Design the belly of a 0.6 kg desktop robot; 1,000 a year. Origin: below the shoulder axis, at the joint with the upper shell; x to the tail, z up.

- Upper shell: rim from x = -59.7 to 95.5, 109 wide over the side panels. Its six 6 mm bosses, threaded M2.5, end at z = 16 (x -52, y ±37.5), 28 (17.5, ±41) and 20 (87, ±22). Screws come from below.
- Shoulder frame: M2.5 at (±15.5, ±20), underside z = 1. A knock pulls 29 N at each screw on one side.
- Circuit board: M2.5 at (28, ±42) and (87.5, ±36), underside z = 8.4.
- Speaker, 22 × 34, firing down: ST2.2 screws at (-33, ±21.5), z = 0.7.
- Microphone board, 52 wide and 1.6 thick: slides up into the upper shell at x = -55. This piece keeps it from dropping out; its lower edge is at z = 0.1.
- Side panels: four hooks each, 8 × 1.5, reaching 1.7 below the rim at x = -22, 26, 56, 83; outer faces at y = ±50.8.

A fan draws its air through the belly. Rubber pads 2 thick keep it off the desk.

Frame, board and speaker stand on this piece at different heights, so I mould it in PC-ABS: one tool makes all the posts at once. The wall is 1.8 mm and the belly lies 5.5 mm below the rim. That is just enough for the frame's bosses: their insert holes are 4.8 mm deep and leave 1.7 mm of skin below.

The six screw towers are hollow from below. Each well is 5.3 mm wide at its top, for a 5 mm screw head, and widens downward so that the core pulls out. A 2 mm deck carries the head, and a 1 mm cup above it locates the upper shell's boss. Roots are rounded by 0.9 mm.

Sixteen slots, 20 × 2 mm, let air in, and eight smaller ones let the sound out. Two ribs, 3 mm high, cross the floor at x = 27.5 and 77.5. The hook slots are 8.6 × 1.8 mm and 2 mm deep, so the hooks don't bottom.

The part in build123d (millimetres):

```python
"""Lower shell."""

import functools
import math
from build123d import *

def sin(a):
    return math.sin(math.radians(a))


def cos(a):
    return math.cos(math.radians(a))


def tan(a):
    return math.tan(math.radians(a))


SIDES = (-1, 1)
ON_BASE = (Align.CENTER, Align.CENTER, Align.MIN)
UNDER_TOP = (Align.CENTER, Align.CENTER, Align.MAX)
WALL = 1.8
GAP = 0.1
AXIS_Z = 15
FACE_X = -62.5
FACE_Z = 13
FACE_TILT = 23
FACE_R = 13
CHIN_HALF = 49.8
CHIN_LEAN = 12
CHIN_RIBS = (16.5, 26.8)
SEAM_Y = 51.5
SEAM_NOSE = -41.5
SEAM_TAIL = 92.5
CORNER_RUN = 0.7
TAIL_X = 95.5
FLANK_Y = 54.5
FLAT_NOSE = -33.5
FLAT_TAIL = 91
BELLY, RIM_LAND, BELLY_NOSE, BELLY_HALF, BELLY_TAIL = 5.5, 0.8, -44, 48, 92.5
BLEND_R = 4
BELLY_R = 3
FLOOR = WALL - BELLY
INSIDE_R = WALL / 2  # where the shells' walls and towers meet inside
CHIN_X = FACE_X + FACE_Z * tan(CHIN_LEAN)
VENT_W = 2
LOW_LUGS = (-22, 26, 56, 83)
LUG_W = 8
LUG_T = 1.5
LUG_H = 1.7
LOW_LUG_Y = 50.8
GATE_X, GATE_W, GATE_T, GATE_RELIEF = LOW_LUGS[1], 3, 1, 0.7  # a flank is gated at this hook's tip, and the lower shell is relieved under the vestige
TOWERS = [(x, s * y, top) for x, y, top in ((-52, 37.5, 16), (17.5, 41, 28), (87, 22, 20)) for s in SIDES]
TOWER_D, WELL_D, TOWER_DECK, TOWER_CUP, BOSS_D = 8.2, 5.3, 2, 1, 6
INSERT_D = 3.2
INSERT_L = 4
INLETS, INLET_X, INLET_PITCH, INLET_L, INLET_Y, FLOOR_RIBS = 8, 53, 5, 20, 14, (27.5, 77.5)
PILOT_D = 1.75
BAR_BOSS_D = 4.6
MIC_GAP = 2.9
MIC_X = CHIN_X + WALL + MIC_GAP
BLOCK_FOOT = 11
PLATE_T = 3
PLATE_Z = AXIS_Z - BLOCK_FOOT - PLATE_T
PLATE_SCREWS = [(a * 15.5, b * 20) for a in SIDES for b in SIDES]
BOARD_T = 1.6
BOARD_TOP = 10
BOARD_Z = BOARD_TOP - BOARD_T
BOARD_SCREWS = [(x, s * y) for x, y in ((28, 42), (87.5, 36)) for s in SIDES]
SPEAKER_X, SPEAKER, SPEAKER_EARS, SPEAKER_Z, SPEAKER_FOAM, GRILLE = -33, (22, 34, 7), 43, 0.7, 1.5, (4, 3.8, 10)


def post(x, y, foot, d, length, taper=0.55):
    """A drafted round post, d across at foot, that widens over length (negative: downward)."""
    wide = d / 2 + abs(length) * tan(taper)
    with BuildPart() as part:
        with Locations((x, y, min(foot, foot + length))):
            Cone(*((d / 2, wide) if length > 0 else (wide, d / 2)), abs(length), align=ON_BASE)
    return part.part


def rib(x, y, foot, size, length, taper=0.55):
    """A drafted block, of that size at foot, that widens over length (negative: downward)."""
    with BuildPart() as part:
        with BuildSketch(Plane.XY.offset(foot)):
            with Locations((x, y)):
                Rectangle(*size)
        extrude(amount=length, taper=-taper)
    return part.part


def insert_hole(x, y, mouth, way):
    depth = INSERT_L + 0.8
    return post(x, y, mouth + way * depth, INSERT_D - 2 * depth * tan(0.55), -way * depth)


def tray_outline(z, nose, side, tail, spread):
    """The lower shell in plan, drawn in from the rim by nose, side and tail; spread lengthens the front corner."""
    long, wide = FACE_R * sin(FACE_TILT + CHIN_LEAN) / cos(CHIN_LEAN) + spread, FACE_R + 0.4
    centre = (CHIN_X + nose + long, CHIN_HALF - FACE_R - side)
    back = nose + spread
    with BuildSketch(Plane.XY.offset(z)) as plan:
        with BuildLine():
            corner = EllipticalCenterArc(centre, long, wide, start_angle=90, arc_size=90)
            Line(corner @ 1, (CHIN_X + nose, 0))
            Polyline(corner @ 0, (SEAM_NOSE + back, SEAM_Y - side), (FLAT_NOSE + back, FLANK_Y - side), (FLAT_TAIL - tail, FLANK_Y - side),
                     (SEAM_TAIL - tail, SEAM_Y - side), (TAIL_X - tail, SEAM_Y - side - (TAIL_X - SEAM_TAIL) / CORNER_RUN), (TAIL_X - tail, 0))
            mirror(about=Plane.XZ)
        make_face()
        fillet(plan.vertices().group_by(Axis.X)[-1].filter_by(lambda v: abs(v.Y) > 1), BLEND_R)
    return plan.sketch


@functools.cache
def tray(t=0.0):
    """The lower shell's body, t inside the outer surface."""
    belly = tray_outline(t - BELLY, BELLY_NOSE - CHIN_X + 0.2 * t, FLANK_Y - BELLY_HALF + 0.3 * t, TAIL_X - BELLY_TAIL + 0.6 * t, 2)
    with BuildPart() as part:
        if t:
            loft([belly, tray_outline(0.2, 2.2 * t + 0.3, 1.1 * t, t, 0)], ruled=True)
        else:
            loft([belly, tray_outline(-RIM_LAND, 0.03, 0.03, 0.03, 0), tray_outline(0, 0, 0, 0, 0)], ruled=True)
            fillet(part.faces().sort_by(Axis.Z)[0].edges(), BELLY_R)
    return part.part


def belly_cores():
    """What is cored from below: the screw wells, the air inlets and the speaker's grille."""
    with BuildPart() as part:
        for x, y, top in TOWERS:
            add(post(x, y, top - TOWER_DECK, WELL_D, TOWER_DECK - top - BELLY - 1))
        with BuildSketch(Plane.XY.offset(-BELLY - 1)):
            with Locations((INLET_X, 0)), GridLocations(INLET_PITCH, 2 * INLET_Y, INLETS, 2):
                SlotOverall(INLET_L, VENT_W, rotation=90)
            with Locations((SPEAKER_X, 0)), GridLocations(GRILLE[1], GRILLE[2] + 3, GRILLE[0], 2):
                SlotOverall(GRILLE[2], WALL, rotation=90)
        extrude(amount=WALL + 1)
    return part.part


def tower_roots(shell):
    """The edges on which the towers stand in the lower shell."""
    def at_root(p):
        return FLOOR - GAP < p.Z < GAP and any(abs(math.dist((p.X, p.Y), (x, y)) - TOWER_D / 2) < 0.4 for x, y, _ in TOWERS)

    return shell.edges().filter_by(lambda edge: all(at_root(edge @ t) for t in (0, 0.3, 0.5, 1)))


@functools.cache
def make_lower_shell():
    seat = SPEAKER_Z - SPEAKER_FOAM + 0.55
    with BuildPart() as standing:
        for x, y, top in TOWERS:
            add(post(x, y, top + TOWER_CUP, TOWER_D, FLOOR - 0.5 - top - TOWER_CUP))
        with BuildPart(mode=Mode.PRIVATE) as outside:
            Box(4 * TAIL_X, 4 * FLANK_Y, BELLY + 1, align=UNDER_TOP)
            add(tray(WALL / 2), mode=Mode.SUBTRACT)
        add(outside.part, mode=Mode.SUBTRACT)
        for spots, top in ((BOARD_SCREWS, BOARD_Z), (PLATE_SCREWS, PLATE_Z)):
            for x, y in spots:
                add(post(x, y, top, BOSS_D, FLOOR - 0.5 - top))
        for side in SIDES:
            add(post(SPEAKER_X, side * SPEAKER_EARS / 2, SPEAKER_Z, BAR_BOSS_D, FLOOR - 0.5 - SPEAKER_Z))
        add(rib(SPEAKER_X, 0, seat, (SPEAKER[0] - 2, SPEAKER[1] - 2), FLOOR - 0.2 - seat))
        add(rib(SPEAKER_X, 0, FLOOR, (SPEAKER[0] - 5, SPEAKER[1] - 5), seat + 1 - FLOOR), mode=Mode.SUBTRACT)
    with BuildPart() as room:
        add(tray(WALL))
        for side in SIDES:
            for x in LOW_LUGS:
                add(rib(x, side * (LOW_LUG_Y + 1), 0, (LUG_W + 3, 7.6), -BELLY), mode=Mode.SUBTRACT)
            add(rib(MIC_X, side * CHIN_RIBS[0], 0, (5, 1.1), -BELLY), mode=Mode.SUBTRACT)
        for x in FLOOR_RIBS:
            add(rib(x, 0, FLOOR + 3, (1.1, 2 * FLANK_Y), -4), mode=Mode.SUBTRACT)
    with BuildPart() as shell:
        add(tray())
        add(room.part, mode=Mode.SUBTRACT)
        add(standing.part)
        fillet(tower_roots(shell), INSIDE_R)
        add(belly_cores(), mode=Mode.SUBTRACT)
        for x, y, top in TOWERS:
            with Locations((x, y, top)):
                Cone(BOSS_D / 2 + GAP, BOSS_D / 2 + 4 * GAP, TOWER_CUP, align=ON_BASE, mode=Mode.SUBTRACT)
                Cylinder(1.45, TOWER_DECK, align=UNDER_TOP, mode=Mode.SUBTRACT)
        for spots, top in ((BOARD_SCREWS, BOARD_Z), (PLATE_SCREWS, PLATE_Z)):
            for x, y in spots:
                add(insert_hole(x, y, top, -1), mode=Mode.SUBTRACT)
        for x, y in BOARD_SCREWS:
            add(post(x, y, FLOOR, INSERT_D - 0.4, BOARD_Z - INSERT_L - FLOOR), mode=Mode.SUBTRACT)
        for side in SIDES:
            add(post(SPEAKER_X, side * SPEAKER_EARS / 2, FLOOR - 0.7, PILOT_D - 0.1, SPEAKER_Z - FLOOR + 0.7), mode=Mode.SUBTRACT)
        with Locations(*[(x, side * (LOW_LUG_Y - LUG_T / 2), 0) for x in LOW_LUGS for side in SIDES]):
            Box(LUG_W + 0.6, LUG_T + 0.3, LUG_H + 0.3, align=UNDER_TOP, mode=Mode.SUBTRACT)
        with Locations(*[(GATE_X, side * (LOW_LUG_Y - LUG_T + GATE_T / 2), 0) for side in SIDES]):
            Box(GATE_W + 1, GATE_T + 0.3, LUG_H + GATE_RELIEF, align=UNDER_TOP, mode=Mode.SUBTRACT)
    return shell.part


result = make_lower_shell()
```
